This piece ties a hand strap to the end of a handheld instrument and clamps the soft bumper there. Take the middle of the case's front face as datum: x toward the end, y rearward, z up.

The case end is at x = 119. It has notches 10 mm tall and 3.4 mm wide at y = 19, z = ±36. Behind them, pairs of screw bosses leave a 3.0 mm gap centred on y = 19, and 2.9 mm screws run along y at x = 109.5. The bumper has a recess of about 25 x 131 mm, corners 9.5 mm, centred on y = 19, z = 0. Its floor at x = 121 has an opening of 16 x 122 mm. The bumper's outer face is at x = 128, 129, 132.5 and 135.5 for z = 0, 20, 40 and 56; be flush with it.

The strap is 19 mm wide, 1.95 mm thick with its tape, and turns back on itself at x = 130, z = ±51. Each turn may pull 80 N, the whole strap 100 N outward. Two per instrument, 10,000 a year.

Strap load and bumper clamping meet in one PC-ABS moulding, a 24 x 130 mm cap with 2 mm walls, hollow toward the case. Its rim lands on the bumper's ledge, 2 mm clear of the opening.

The strap turns round two moulded bars, each in a pocket 20 mm wide and 17 mm tall, which leaves about 6 mm on either side for threading. A 4.5 mm bar under 80 N sees 80 x 20 / 8 = 200 N mm, or 22 MPa, less than half the yield. The mould's halves shut round the bars, so they need no separate pins.

Two ears run inward from the outer wall into the gaps between the bosses. They are drafted, and measure about 3 x 9 mm at the 3.2 mm screw hole. The section left there is 17 mm², so 50 N each gives 3 MPa. One slide cores both holes. The screws that close the case therefore also hold strap and bumper.

The part in CadQuery (millimetres):

```python
"""Strap anchor."""

import cadquery as cq

CASE_D = 39
SEAM = 19
DRAFT = 0.5
CLEAR = 3.2
EAR_X, EAR_Z, EAR_W, EAR_T = 109.5, 36, 9, 3  # the case screws pin the anchors' ears
WAIST = [(128, 0), (129, 20), (132.5, 40), (135.5, 56), (134, 72), (128, 90)]  # the end face, x over z
ANCHOR_X, ANCHOR_H, ANCHOR_W, ANCHOR_T = 121, 130, 24, 2
POCKET_Z, POCKET_H, POCKET_W, BAR_X, BAR_D = 51, 17, 20, 130, 4.5


def depth(y):
    """The plane at depth y, drawn on in (x, z)."""
    return cq.Workplane("XZ", origin=(0, y, 0))


def posts(places, d, y0, y1):
    return depth(y0).pushPoints(places).circle(d / 2).extrude(y0 - y1)


def beyond_waist(inset):
    """All that lies outside the waisted end face."""
    points = [(x - inset, z) for x, z in WAIST]
    end = [(x, -z) for x, z in points[:0:-1]] + points
    return (
        depth(-20)
        .moveTo(*end[0])
        .spline(end[1:], includeCurrent=True)
        .lineTo(150, WAIST[-1][1])
        .lineTo(150, -WAIST[-1][1])
        .close()
        .extrude(-80)
    )


def rounded_block(width, height, radius, x0, x1, draft, z=0):
    """A rounded rectangle about the seam, drawn along x and narrowing as it goes."""
    section = cq.Sketch().rect(width, height).vertices().fillet(radius)
    return cq.Workplane("YZ", origin=(x0, SEAM, z)).placeSketch(section).extrude(x1 - x0, taper=draft)


def stadium(grow, x0, x1, draft):
    """The anchor's outline, grown, drawn along x."""
    return rounded_block(ANCHOR_W + 2 * grow, ANCHOR_H + 2 * grow, 9 + grow, x0, x1, draft)


def anchor_pockets():
    lower, upper = (
        rounded_block(POCKET_W, POCKET_H, 2, 140, BAR_X, 1, z) for z in (-POCKET_Z, POCKET_Z)
    )
    return lower.union(upper)


def make_strap_anchor():
    room = stadium(-ANCHOR_T, ANCHOR_X, 140, DRAFT).cut(beyond_waist(ANCHOR_T))
    room = room.faces(">X").edges().fillet(ANCHOR_T / 2)
    for z in (-POCKET_Z - 3, POCKET_Z + 3):
        room = room.cut(
            cq.Workplane("XY", origin=(BAR_X, SEAM, z)).box(
                10, ANCHOR_W, POCKET_H + 10, centered=(False, True, True)
            )
        )

    lower_ear, upper_ear = (
        rounded_block(EAR_T + 0.4, EAR_W + 0.4, 0.6, 134, EAR_X - 4.5, DRAFT, z) for z in (-EAR_Z, EAR_Z)
    )
    ears = lower_ear.union(upper_ear)

    return (
        stadium(0, ANCHOR_X, 140, DRAFT)
        .union(ears)
        .cut(room.cut(ears))
        .cut(beyond_waist(0))
        .cut(anchor_pockets())
        .cut(posts([(EAR_X, -EAR_Z), (EAR_X, EAR_Z)], CLEAR, 0, CASE_D))
        .union(
            posts(
                [(BAR_X, -POCKET_Z), (BAR_X, POCKET_Z)],
                BAR_D,
                SEAM - ANCHOR_W / 2 + 1,
                SEAM + ANCHOR_W / 2 - 1,
            )
        )
    )


result = make_strap_anchor()
```
